Pivot between a robot's crank and the link that it pushes and pulls; the link hangs beside the crank, held from one side only.

- Datum: the crank's outer face, 0, counting toward the link.
- Crank bores: 60 H7 from 0 to 40 mm and from 99 to 157 mm, where the crank ends.
- Two tapered roller bearings of 60 mm bore lie from 168 to 191 and from 197 to 220 mm, the link's centre being at 194. Loose sleeves of 60 mm bore fill 157 to 168 and 220 to 231 mm.
- A lock nut M55 × 2, 11 mm high, bears on the outer sleeve at 231 mm and sets the bearings' preload.
- Force: up to 104 kN across the pin at the link's centre, reversing. That is at the drive's peak torque and the end of the crank's travel; its rated torque gives up to 41 kN.
- The link swings through about 127°. Greased and sealed.
- 1,200 a year, fitted from the crank's outer face.

Everything turns on the bending where the pin leaves the crank. The link's centre is 37 mm out, so 104 kN gives 3.8 kN m there. On 60 mm that is 3.8e6 / 21,200 = 180 MPa. Quenched and tempered 42CrMo4 of this thickness yields at about 650 MPa and bears some 450 MPa of reversed bending, but the notch effect of the press fit's edge, a factor of about 2.6, leaves some 170 MPa. So the pin bears 104 kN as a passing peak, not without end. The rated torque's 41 kN gives 72 MPa, which it bears lastingly.

For the same reason there is no shoulder at that place. The pin is 60.06 mm in the crank, a press fit in both bores. One millimetre inside the crank's end it drops to 59.98 mm, so the bearing cones and sleeves slide on and the nut can set the preload.

A 70 mm head, 8 mm thick, seats on the outer face and takes the nut's pull. The journal ends 6 mm short of the nut's seat, followed by a 52 mm relief and the M55 × 2 thread, so the nut bears on the sleeve and never on the pin. It is turned from bar and ground on its two fits.

CAD program (build123d, mm):

```python
"""Crank pin, along z. The link's centre is at z = 0, the crank's outer face at z = -194, and the nut's thread at the upper end."""

import math
from typing import NamedTuple
from build123d import *

LOWER_ARM = 1050
SLIP, TIGHT = 0.04, 0.03  # off a spigot, and on a shaft that is pressed


class Bearing(NamedTuple):
    bore: float
    outside: float
    width: float


class LockNut(NamedTuple):
    thread: float
    pitch: float
    outside: float
    height: float


BEARINGS = {
    "6822": Bearing(110, 140, 16), "6932": Bearing(160, 220, 28), "32014": Bearing(70, 110, 25), "32012": Bearing(60, 95, 23), "32008": Bearing(40, 68, 19),
    "6815": Bearing(75, 95, 10), "6811": Bearing(55, 72, 9), "6808": Bearing(40, 52, 7), "6806": Bearing(30, 42, 7), "6008": Bearing(40, 68, 15),
    "6004": Bearing(20, 42, 12), "6204": Bearing(20, 47, 14), "HK2020": Bearing(20, 26, 20),
}
LOCK_NUTS = {"Elbow": LockNut(65, 2, 85, 12), "Crank": LockNut(55, 2, 75, 11), "Link": LockNut(35, 1.5, 52, 9)}  # DIN 981 sizes
NEAR_CHEEK = -335
PLATE_HUB = 51
SHOULDER_LENGTH = 90
CRANK_FACE = NEAR_CHEEK + PLATE_HUB + SHOULDER_LENGTH
CRANK_BOSS = -37
LINK_SHOULDER = 3
LINK_ENDS = {"lower": (0, 62, 34, BEARINGS["32012"]), "upper": (LOWER_ARM, 57, 30, BEARINGS["32008"])}  # place, radius, half width and bearings of each eye


def outline(points):
    """A face through corners (x, y) or (x, y, radius)."""
    turns = []
    for before, here, after in zip([points[-1], *points], points, [*points[1:], points[0]]):
        corner = Vector(here[:2])
        if len(here) == 2:
            turns.append([corner])
            continue
        back, on = (Vector(before[:2]) - corner).normalized(), (Vector(after[:2]) - corner).normalized()
        half = math.radians(back.get_angle(on)) / 2
        leg, crown = here[2] / math.tan(half), here[2] / math.sin(half) - here[2]
        turns.append([corner + back * leg, corner + (back + on).normalized() * crown, corner + on * leg])
    edges = []
    for turn, following in zip(turns, [*turns[1:], turns[0]]):
        if len(turn) == 3:
            edges.append(Edge.make_three_point_arc(*turn))
        edges.append(Edge.make_line(turn[-1], following[0]))
    return Face(Wire(edges))


def spin(profile, plane=Plane.XY, mode=Mode.ADD):
    """Revolves corners (radius, height) about the plane's normal."""
    revolve(plane * (Plane.XZ * outline(profile)), Axis(plane.origin, plane.z_dir), mode=mode)


def machine(cuts):
    for cut in cuts.values():
        add(cut.cutters(), mode=Mode.SUBTRACT)


class Turned(NamedTuple):
    """Steps (diameter, up to this height) of the outside and of the bore, from the start on."""
    start: float
    outside: list
    inside: list = []
    edge: float = 0.5

    def contour(self, steps, outward):
        """Corners (radius, height) along the steps, with a chamfer on each free edge but those of a drilled hole."""
        points, heights = [], [self.start, *(to for _, to in steps)]
        for k, (d, to) in enumerate(steps):
            free = [d > 10 and (not 0 <= j < len(steps) or outward * (d - steps[j][0]) > 3 * self.edge) for j in (k - 1, k + 1)]
            r, eased_r = d / 2, d / 2 - outward * self.edge
            points += [(eased_r, heights[k]), (r, heights[k] + self.edge)] if free[0] else [(r, heights[k])]
            points += [(r, to - self.edge), (eased_r, to)] if free[1] else [(r, to)]
        return points

    @property
    def end(self):
        return self.outside[-1][1]

    def profile(self):
        return self.contour(self.outside, 1) + self.contour(self.inside or [(0, self.end)], -1)[::-1]


def threaded_end(nut, seat):
    """Steps of the relief and the thread for a lock nut that bears at this height."""
    return [(nut.thread - 1.5 * nut.pitch, seat - 1), (nut.thread, seat + nut.height + 1)]


RELIEF = 8  # from a nut's seat back to the journal, which on this pin runs 2 further
CRANK_JOURNAL, CRANK_STACK, PIN_JOURNAL, PIN_STACK = (size for *_, row in LINK_ENDS.values() for size in (row.bore, LINK_SHOULDER + row.width))
CRANK_PIN_BLANK = Turned(CRANK_FACE - 8, [(CRANK_JOURNAL + 10, CRANK_FACE), (CRANK_JOURNAL + 2 * TIGHT, CRANK_BOSS - 1), (CRANK_JOURNAL - SLIP / 2, -CRANK_BOSS - RELIEF + 2),
                                          *threaded_end(LOCK_NUTS["Crank"], -CRANK_BOSS)], [], 0.7)  # it has no shoulder where it bends
blank = CRANK_PIN_BLANK
cuts = None

with BuildPart() as part:
    spin(blank.profile())
    machine(cuts or {})

result = part.part
```
